A three-pole circuit breaker looks through a window in the front panel of a power unit. Its toggles are worked by finger from the front. This part holds it against the panel's back.

- Breaker behind the panel: 54 mm wide, 81 mm high, 50 mm deep, 0.34 kg. It is too high to come out through the window, but is free to move backward.
- Wires enter at its top and bottom ends, 22 mm behind the panel.
- The panel has two holes for M4 screws, level with the breaker's middle and 40 mm to each side of it. The screws are put in from the front, with no hand behind.
- A finger pushes with up to about 50 N.
- Dry, closed case with mains wiring; 30 units a year.

The panel already stops the breaker in front, so only its back needs support. A hat-shaped bracket gives that: a floor behind the breaker, two sides and two ears on the panel.

It is cut by laser from 1.21 mm DC01, folded four times and zinc-plated. The ears are folded before the sides.

Inside, the hat is 50 mm deep, as deep as the breaker, so its screws draw the breaker against the panel. It is 56.8 mm wide, which leaves 1.4 mm on each side of the 54 mm body. The band is 35 mm high and leaves 23 mm of the breaker free above and below, where the wires enter.

Each ear has a 5.4 mm hole for a pressed-in M4 nut, because nobody can hold a loose one.

If 50 N press on the middle of the floor, the stress is at most 50 x 56.8 / 4 / 8.54 = 83 MPa, below the yield of DC01.

The model, in FreeCAD:

```python
"""Breaker bracket. Hat that holds the breaker against the panel's back, z = 0."""

import math

import FreeCAD as App
import Part
from FreeCAD import Vector

SHEET = 1.21
BREAKER_NOSE = (54, 45)
BREAKER_DEEP = 50
BREAKER_SCREWS = 40
CLINCH_HOLE = {4: 5.4, 5: 6.4}


def about(size, middle=0):
    return middle - size / 2, middle + size / 2


def holes(shape, d, points, z0, z1):
    """Holes along z."""
    return shape.cut([Part.makeCylinder(d / 2, z1 - z0, Vector(x, y, z0)) for x, y in points])


def folded(points, thick, y):
    """The section of a sheet whose middle runs through the points, folded square with an inner radius of one thickness."""
    there = [Vector(x, y, z) for x, z in points]
    edges = []
    for spots in (there, there[::-1]):
        ways = [(b - a).normalize() for a, b in zip(spots, spots[1:])]
        lefts = [Vector(-w.z, 0, w.x) * (thick / 2) for w in ways]
        shifts = [lefts[0], *(a + b for a, b in zip(lefts, lefts[1:])), lefts[-1]]
        corners = [p + s for p, s in zip(spots, shifts)]
        at = corners[0]
        for corner, a, b in zip(corners[1:-1], ways, ways[1:]):
            radius = thick if a.x * b.z - a.z * b.x > 0 else 2 * thick
            start, stop = corner - a * radius, corner + b * radius
            middle = corner + (b - a) * (radius * (1 - math.sqrt(0.5)))
            edges.append(Part.LineSegment(at, start).toShape())
            edges.append(Part.Arc(start, middle, stop).toShape())
            at = stop
        edges.append(Part.LineSegment(at, corners[-1]).toShape())
        edges.append(Part.LineSegment(corners[-1], spots[-1] - shifts[-1]).toShape())
    return Part.Face(Part.Wire(edges))


side, mid, end = BREAKER_NOSE[0] / 2 + 2, -SHEET / 2, BREAKER_SCREWS + 8
section = folded([(-end, mid), (-side, mid), (-side, mid - BREAKER_DEEP), (side, mid - BREAKER_DEEP), (side, mid), (end, mid)], SHEET, -17.5)
bracket = section.extrude(Vector(0, 2 * 17.5, 0))
bracket = holes(bracket, CLINCH_HOLE[4], [(x, 0) for x in about(2 * BREAKER_SCREWS)], -SHEET, 0)

result = bracket
Part.show(result)
```
